Inside a painted sheet-steel cabinet, an upright chassis plate carries the electronics. Its foot is screwed down, and its top needs something to hold on to under the roof.

- Datum: the roof's flat underside, on the chassis centre line. The chassis is 108 mm wide.
- Two M3 screws come through the chassis from the rear, 10 mm below the roof and 30 mm to either side of centre. They need fixed threads, since nobody can reach behind.
- Your part lies against the chassis's front face and is joined to the roof before painting. No screw may show on top.
- Chassis and contents weigh about 1 kg. A 5 g knock in transport puts some 25 N on the top fixing.

One per cabinet, 300 a year.

A short angle does the job: one leg lies flat under the roof for spot welds, and the other hangs down in front of the chassis. Nothing then shows outside.

It is laser-cut and bent once from 1.2 mm steel DC01, which welds well to a steel roof and takes the same paint. The inside bend radius equals the thickness.

The rail is 80 mm long, enough to put the two threads 60 mm apart with 10 mm beyond each. The roof leg is 12 mm wide, which leaves a flat strip for the welding electrodes. The hanging leg is 16 mm deep. Its two 4.2 mm holes, 10 mm below the roof, take pressed M3 nuts. A nut 6.3 mm across then stays clear of the bend and has 2.8 mm of sheet below it.

The 25 N knock is 12.5 N per screw, which neither thread nor sheet will notice.

The model, in CadQuery:

```python
"""Roof rail, modelled on its side: x runs down from the roof's underside, y to the rear, z along the rail.

The origin is on the chassis centre line, and the chassis's front face lies at y = 0.
"""

import cadquery as cq

CLINCH = {3: (4.2, 6.3, 1.5), 4: (5.4, 7.9, 2)}  # hole, body, height
SHEET_T = 1.2
RAIL_LEG = 12
RAIL_FACE = 16
RAIL_NUT_AT = 10
ROOF_RAIL_L, ROOF_RAIL_NUTS = 80, (-30, 30)  # holds the top of the chassis

length = ROOF_RAIL_L
nuts = ROOF_RAIL_NUTS

t = SHEET_T

# Section of sheet, bent to an inside radius of one thickness
rail = (
    cq.Workplane("XY")
    .moveTo(0, -RAIL_LEG)
    .lineTo(0, -2 * t)
    .tangentArcPoint((2 * t, 0), relative=False)
    .lineTo(RAIL_FACE, 0)
    .lineTo(RAIL_FACE, -t)
    .lineTo(2 * t, -t)
    .tangentArcPoint((t, -2 * t), relative=False)
    .lineTo(t, -RAIL_LEG)
    .close()
    .extrude(length / 2, both=True)
)

# Round holes in sheet
holes = (
    cq.Workplane("XZ")
    .pushPoints([(RAIL_NUT_AT, z) for z in nuts])
    .circle(CLINCH[3][0] / 2)
    .extrude(t, both=True)
)

result = rail.cut(holes)
```
